- Four push buttons on a robot's connector panel each release one axis brake. A knock from a case, a knee or a flat hand must not press them; a fingertip must.
- Datum: the first button's centre on the panel's face. The others follow at 40, 80 and 120 mm along the row.
- Each button has a collar of 24 mm and stands 8.6 mm out of the panel.
- The panel is 4 mm aluminium and can be tapped.
- Free room on the panel: from -45 to 165 mm along the row, and from -25 to 28 mm across it. Sockets and screw heads lie beyond.
- Indoors, dusty, handled with gloves.
- 500 are needed a year.

To keep a flat hand off, the guard has to stand higher than the buttons, and each button needs its own well. I use one block for all four: 15 mm aluminium plate, laser-cut to 166 × 42 mm, drilled and painted. The buttons then lie 15 - 8.6 = 6.4 mm below its face.

The wells are 25 mm. That clears the 24 mm collars by 0.5 mm all round and still lets in a gloved fingertip.

Two M4 screws hold the block to the panel. They stand midway between the first and second well and between the third and fourth, where 5.25 mm of metal remains on each side of the 4.5 mm hole. So they need no extra length or ears, and the block stays inside the free room. Its corners are rounded to 8 mm.

The part in FreeCAD (millimetres):

```python
"""Button guard. The origin is the middle of the panel's outer face, with z pointing out of it; the first button's centre, the brief's datum, is at (25, 28)."""

import FreeCAD as App
import Part
from FreeCAD import Vector


def grid(us, vs):
    return [(u, v) for u in us for v in vs]


CLEAR = {4: 4.5, 5: 5.5, 6: 6.6, 8: 9, 10: 11, 12: 13.5, 16: 17.5, 20: 21, 24: 26}
BUTTONS = [(25 + 40 * k, 28) for k in range(4)]
GUARD, GUARD_AT, GUARD_T, GUARD_WELL_D, GUARD_SCREWS = (166, 42), (85, 28), 15, 25, grid((45, 125), (28,))  # the buttons lie 6.4 deep in its wells


def centred(size, radius, thickness, at=(0, 0)):
    corner = Vector(at[0] - size[0] / 2, at[1] - size[1] / 2, 0)
    block = Part.makeBox(size[0], size[1], thickness, corner)
    upright = [e for e in block.Edges if e.BoundBox.ZLength > thickness / 2]
    return block.makeFillet(radius, upright)


def drill(places, d, depth):
    return [Part.makeCylinder(d / 2, depth, Vector(x, y, 0)) for x, y in places]


piece = centred(GUARD, 8, GUARD_T, GUARD_AT)
wells = drill(BUTTONS, GUARD_WELL_D, GUARD_T)
screw_holes = drill(GUARD_SCREWS, CLEAR[4], GUARD_T)

result = piece.cut(wells + screw_holes)
Part.show(result)
```
